Design the middle housing of a servo motor, 80 mm long, which holds and cools the stator. Measured from the rear face, the steel stator fills 4 to 70 mm, is 122.09 mm across, and has three 3 mm pins on a 117 mm circle, one on top, that stand 4 mm out of its front. Brackets close both ends, each with a 121.92 mm register 3.5 mm long. On a 137 mm circle, in degrees from the right seen from the front, are four M5 screws every 90 from 60, and 6 mm dowels at 300 in front, 210 behind. M8 bolts with 13 mm heads pass along the corners 51.3 mm from both centre planes, within a 130 mm square. The stator reacts with 42 Nm, the housing may reach 97 C, and coolant splashes it; a 45 x 28 mm label goes on one side. We need 20,000 a year.

The section is constant apart from the bores, so it is sawn from a 6063-T6 extrusion, bored from both ends and painted. It is extruded with a 117 mm bore; boring the seats to 122 leaves a 6 mm shoulder that stops the stator and takes its pins.

The 0.09 mm shrink fit strains the wall by at most 0.09 / 122 on average, about 51 MPa. The pull is nearly the same all round, so the thin places give most and the whole stretches like an even wall of about 4 mm; the 2 mm left under the grooves takes some 51 x 4 / 2, about 100 MPa; 6063-T6 yields at 170 or more. Aluminium outgrows steel, so the fit is lost near 85 C. A band 40 mm long and 0.1 deep therefore holds epoxy, between two 12.5 mm lands that centre the stack. At 42 Nm the glue carries 0.045 MPa.

Corner recesses of 10 mm radius clear the bolt heads by about 1.8 mm. Top and bottom have eight grooves each, which leave at least 1.9 mm of wall, or 1.5 at the chamfered mouth. The sides have only the outer two, so a flat of about 49 mm is left for the label.

The part in build123d (millimetres):

```python
"""Frame. Origin on the rear face."""

import math
from build123d import *

LEAD_IN = 0.5
DRILL_POINT = 140  # carbide drills
PITCH = {2.5: 0.45, 3: 0.5, 4: 0.7, 5: 0.8}  # metric coarse threads
BRACKET_DOWEL = (6, 12)
DOWEL_SLIP = 0.2
FLANGE = 130
FRONT_L = 17.5
FRAME_L = 80
Z_FRAME = -FRONT_L - FRAME_L
BODY, LAND, RECESS_R, EDGE_R = 128, 85, 10, 1
GROOVE_FIRST, GROOVE_PITCH, RIB_GROOVE_W, GROOVES = 9, 6, 4, 4  # on each half of the top; the underside alike
GROOVE_FLOOR_R, OUTER_GROOVE_FLOOR, RIB_R = 63, 58, 0.5  # each side has the outer pair only
FRAME_BORE = 117  # as extruded, the stator's shoulder
BOND_L, BOND_DEEP, BOND_RAMP = 40, 0.1, 0.5  # a band in the stator's seat that holds its adhesive, between two lands that centre it
REGISTER_L = 3.5
TIE_PCD, TIE_ANGLE, TIE_TAP = 137, 60, 13  # four M5 at each end
SHEET_T, SHEETS, Z_STACK = 0.5, 132, -93.5
STACK = SHEET_T * SHEETS
STATOR_D = 122
STATOR_PIN = (3, 10)


def polar(radius, angle):
    return radius * math.cos(math.radians(angle)), radius * math.sin(math.radians(angle))


def bolt_circle(pcd, first, count=4):
    return [polar(pcd / 2, first + k * 360 / count) for k in range(count)]


def corners(along, across, x=0):
    return [(x + i * along / 2, j * across / 2) for i, j in ((1, 1), (-1, 1), (-1, -1), (1, -1))]


TIE_HOLES = bolt_circle(TIE_PCD, TIE_ANGLE)
FRONT_DOWEL_AT, REAR_DOWEL_AT = polar(TIE_PCD / 2, -TIE_ANGLE), polar(TIE_PCD / 2, -TIE_ANGLE - 90)
STATOR_PINS = bolt_circle(FRAME_BORE, 90, 3)


def half_section(*points):
    """A sketch to revolve about z, from corners (r, z) or (r, z, fillet)."""
    with BuildSketch(Plane.XZ) as section:
        Polygon(*[p[:2] for p in points], align=None)
        for r, z, radius in (p for p in points if len(p) == 3):
            fillet(section.vertices().sort_by_distance((r, z, 0))[0], radius)
    return section.sketch


def tap_drill(m, thread):
    """Diameter and full depth of the drilled hole under a thread of that length."""
    return m - PITCH[m], thread + 1.7 * PITCH[m]


def blind_hole(d, deep, drill_d, drill_deep):
    """A finished hole that goes down from z = 0, with the drill's end below it."""
    tip = drill_deep + drill_d / 2 / math.tan(math.radians(DRILL_POINT / 2))
    with BuildPart() as hole:
        revolve(half_section((0, 0), (d / 2, 0), (d / 2, -deep), (drill_d / 2, -deep), (drill_d / 2, -drill_deep), (0, -tip)), Axis.Z)
    return hole.part


def tapped_hole(m, thread):
    return blind_hole(m, thread, *tap_drill(m, thread))


def dowel_seat(dowel, slip):
    """Diameter and depth of the reamed hole for half a dowel, and of the drilled one."""
    d, deep = dowel[0] + slip * DOWEL_SLIP, dowel[1] / 2
    return d, deep + slip * LEAD_IN, d - 0.2, deep + 1.2


def dowel_hole(dowel, slip=False):
    return blind_hole(*dowel_seat(dowel, slip))


def from_above(points, z):
    return [Location((x, y, z)) for x, y in points]


def from_below(points, z):
    return [Location((x, y, z), (180, 0, 0)) for x, y in points]


def body_outline(top=0):
    """The square with four recessed corners that frame and brackets share; top is stock on its upper side."""
    with BuildSketch() as outline:
        with Locations((0, top / 2)):
            Rectangle(BODY, BODY + top)
        with Locations(corners(LAND + BODY / 2, LAND + BODY / 2)):
            RectangleRounded(BODY / 2, BODY / 2, RECESS_R, mode=Mode.SUBTRACT)
        fillet([v for v in outline.vertices() if max(abs(v.X), abs(v.Y)) > BODY / 2 - EDGE_R], EDGE_R)
    return outline.sketch


def frame_section():
    with BuildSketch() as grooves:
        outer = GROOVE_FIRST + (GROOVES - 1) * GROOVE_PITCH
        with Locations([(side * (GROOVE_FIRST + k * GROOVE_PITCH), 0) for k in range(GROOVES - 1) for side in (-1, 1)]):
            Rectangle(RIB_GROOVE_W, FLANGE)
        Circle(GROOVE_FLOOR_R, mode=Mode.SUBTRACT)
        with PolarLocations(OUTER_GROOVE_FLOOR, 4):
            with Locations((0, -outer), (0, outer)):
                Rectangle(FLANGE / 2 - OUTER_GROOVE_FLOOR, RIB_GROOVE_W, align=(Align.MIN, Align.CENTER))
    with BuildSketch() as section:
        add(body_outline())
        add(grooves.sketch, mode=Mode.SUBTRACT)
        fillet([v for v in section.vertices() if min(abs(v.X), abs(v.Y)) < outer + RIB_GROOVE_W], RIB_R)
        Circle(FRAME_BORE / 2, mode=Mode.SUBTRACT)
    return section.sketch


def frame_bore(face, deep):
    """Outline (r, z) of a seat in the frame, from its mouth to its shoulder."""
    r, way = STATOR_D / 2, math.copysign(1, deep)
    return [(r + LEAD_IN, face), (r, face + way * LEAD_IN), (r, face + deep), (FRAME_BORE / 2, face + deep)]


FRAME_SEATS = frame_bore(0, Z_STACK + STACK - Z_FRAME), frame_bore(FRAME_L, -REGISTER_L - LEAD_IN)
BOND_FROM, BOND_TO = (Z_STACK - Z_FRAME + (STACK + side * BOND_L) / 2 for side in (-1, 1))
BOND_BAND = [(STATOR_D / 2, BOND_FROM - BOND_RAMP), (STATOR_D / 2 + BOND_DEEP, BOND_FROM), (STATOR_D / 2 + BOND_DEEP, BOND_TO), (STATOR_D / 2, BOND_TO + BOND_RAMP)]

with BuildPart() as frame:
    extrude(frame_section(), FRAME_L)
    for seat in (*FRAME_SEATS, BOND_BAND):
        revolve(half_section(*seat, (0, seat[-1][1]), (0, seat[0][1])), Axis.Z, mode=Mode.SUBTRACT)
    with Locations(from_above(TIE_HOLES, FRAME_L) + from_below(TIE_HOLES, 0)):
        add(tapped_hole(5, TIE_TAP), mode=Mode.SUBTRACT)
    with Locations(from_above([FRONT_DOWEL_AT], FRAME_L) + from_below([REAR_DOWEL_AT], 0)):
        add(dowel_hole(BRACKET_DOWEL), mode=Mode.SUBTRACT)
    with Locations(STATOR_PINS):
        Hole((STATOR_PIN[0] + DOWEL_SLIP) / 2)

result = frame.part
```
